This propeller lifts one corner of a 630 g drone. It turns anticlockwise seen from above. Heights are above the floor, on the rotor axis.
- Shaft: 4 mm, with flats 3.2 mm apart up to 134.5 mm, and a thinner M3 end above.
- It stands on a 7 mm brass hub whose top is at 117.2 mm. A 12 mm nut clamps it from above, with an O-ring in a 9 mm recess.
- Between them it passes a 9 mm hole in the pod's roof, which lies from 119.8 to 121 mm.
- A guard's rim starts 125.5 mm from the axis; its spokes rise to 124 mm at 113 mm radius. The next rotor is 246 mm away.
- Thrust is 2.7 N at 5,300 rpm, with 0.045 N m; long hover at 1.55 N matters most.
- A clockwise twin carries one dimple on its hub. The hands must be told apart.
- Yearly need: 60,000.

Hover power falls as the disc grows, so I take 226 mm, which leaves 20 mm to the next disc and 12.5 mm to the rim. The two blades are widest, 27 mm, at 31 mm radius. Their pitch falls from about 18° there to 12° at the tip, and their thickness from 1.6 to 0.9 mm. Nylon bends in a strike where a brittle plastic would snap, and moulding gives the twisted section directly.

The 14 mm hub stays above the pod's roof. A stem about 7 mm across reaches down through the roof's hole to the brass hub, with 1 mm all round. The top is at 135.5 mm, 1 mm above the end of the shaft's flats, so the nut clamps plastic and not the shaft.

The upper 8 mm of the bore has flats. At 0.045 N m they bear about 7 MPa at their edges. Below that the bore is round and clear. The hub is cored from beneath, with a thin rib left across, and two dimples mark the hand.

The part in CadQuery (millimetres):

```python
"""Anticlockwise propeller."""

import math
import cadquery as cq

MARK_D = 1.6
MARK_R = 4.9
MARK_DEPTH = 0.3
BLADE_ROWS = [(3, 4.5, 131.5, -4.5, 126.5, 3), (12, 7, 133, -9.5, 125.7, 2.3), (22, 10, 134, -13, 125.8, 1.8), (31, 11.5, 134.4, -14, 126.3, 1.6),
              (50, 10.2, 134.5, -12.5, 127.6, 1.4), (80, 8, 134.6, -9.2, 130, 1.1), (113, 5.4, 134.7, -5.5, 132.3, 0.9)]
PROP_HUB_D, PROP_FOOT, PROP_KEY, PROP_TOP, PROP_STEM = 14, 123.5, 127.5, 135.5, 7.2
CARRIER_TOP = 112.5
SHAFT_D = 4
SHAFT_FLATS = 3.2
HUB_L = 4.7


def peg(x, y, z0, z1, d, draft=0.6):
    """A boss or a cored hole of diameter d at z0 that narrows toward z1."""
    length = abs(z1 - z0)
    return cq.Solid.makeCone(d / 2, d / 2 - length * math.tan(math.radians(draft)), length, cq.Vector(x, y, z0), cq.Vector(0, 0, z1 - z0))


def even(rows, count):
    """Rows at even steps, on curves that pass through the given ones and never overshoot them."""
    steps = [math.hypot(b[0] - a[0], max(abs(v - u) for u, v in zip(a[1:5], b[1:5]))) for a, b in zip(rows, rows[1:])]
    rates = [[(v - u) / h for u, v in zip(a, b)] for a, b, h in zip(rows, rows[1:], steps)]
    slopes = [rates[0], *([2 * p * q / (p + q) if p * q > 0 else 0 for p, q in zip(a, b)] for a, b in zip(rates, rates[1:])), rates[-1]]
    out = []
    for i in range(count):
        s, k = i * sum(steps) / (count - 1), 0
        while k < len(steps) - 1 and s > steps[k]:
            s, k = s - steps[k], k + 1
        t, h = s / steps[k], steps[k]
        out.append([(1 + 2 * t) * (1 - t) ** 2 * a + t * (1 - t) ** 2 * h * p + t * t * (3 - 2 * t) * b + t * t * (t - 1) * h * q
                    for a, b, p, q in zip(rows[k], rows[k + 1], slopes[k], slopes[k + 1])])
    return out


def blade_line(row, lift):
    """Three points of a blade's section: leading edge, middle, trailing edge, lift above its camber line."""
    r, lv, lz, tv, tz, thick = row
    chord = math.hypot(lv - tv, lz - tz)
    land = lift * 0.35
    return [cq.Vector(r, lv, lz + land), cq.Vector(r, 0.56 * lv + 0.44 * tv, 0.56 * lz + 0.44 * tz + 0.04 * chord + lift * thick / 2), cq.Vector(r, tv, tz + land)]


def blade_section(row):
    top, low = blade_line(row, 1), blade_line(row, -1)
    return cq.Wire.assembleEdges([
        cq.Edge.makeThreePointArc(*top),
        cq.Edge.makeLine(top[2], low[2]),
        cq.Edge.makeThreePointArc(*low[::-1]),
        cq.Edge.makeLine(low[0], top[0]),
    ])


blade = cq.Solid.makeLoft([blade_section(row) for row in even(BLADE_ROWS, 14)])
foot, key = CARRIER_TOP + HUB_L, PROP_KEY

r = PROP_HUB_D / 2
propeller = (
    cq.Workplane("XZ")
    .polyline([(0, PROP_FOOT), (r - 1, PROP_FOOT), (r - 0.1, PROP_FOOT + 1.8), (r, (PROP_FOOT + PROP_TOP) / 2),
               (r - 0.1, PROP_TOP - 0.6), (r - 0.7, PROP_TOP), (0, PROP_TOP)])
    .close()
    .revolve(360, (0, 0, 0), (0, 1, 0))
    .union(cq.Workplane(obj=blade))
    .union(cq.Workplane(obj=blade.rotate(cq.Vector(0, 0, 0), cq.Vector(0, 0, 1), 180)))
)

# cored out, but for a web across the hub
web_h = PROP_TOP - PROP_FOOT
web_draft = 2 * web_h * math.tan(math.radians(0.6))
web = (
    cq.Workplane("XY", origin=(0, 0, PROP_TOP))
    .rect(18, 1.3)
    .workplane(offset=-web_h)
    .rect(18 - web_draft, 1.3 - web_draft)
    .loft(ruled=True)
)
propeller = propeller.cut(cq.Workplane(obj=peg(0, 0, PROP_FOOT, PROP_TOP - 2, 10.2)).cut(web))

# the stem
propeller = propeller.union(cq.Workplane(obj=peg(0, 0, PROP_TOP - 1, foot, PROP_STEM)))
propeller = propeller.cut(cq.Workplane(obj=peg(0, 0, foot, key, SHAFT_D + 0.4)))

# the flatted hole, drawn past the top of the hub
bore_r, flat = (SHAFT_D + 0.2) / 2, (SHAFT_FLATS + 0.2) / 2
half = math.sqrt(bore_r**2 - flat**2)
keyhole = (
    cq.Workplane("XY", origin=(0, 0, key))
    .moveTo(-half, -flat)
    .lineTo(half, -flat)
    .threePointArc((bore_r, 0), (half, flat))
    .lineTo(-half, flat)
    .threePointArc((-bore_r, 0), (-half, -flat))
    .close()
    .extrude(PROP_TOP - key + 1, taper=0.5)
)
propeller = propeller.cut(keyhole)

# The dimples that pair a propeller with its pod.
for angle in (-15, 15):
    mark = peg(0, MARK_R, PROP_TOP, PROP_TOP - MARK_DEPTH, MARK_D, 30)
    propeller = propeller.cut(cq.Workplane(obj=mark.rotate(cq.Vector(0, 0, 0), cq.Vector(0, 0, 1), angle)))

result = propeller
```
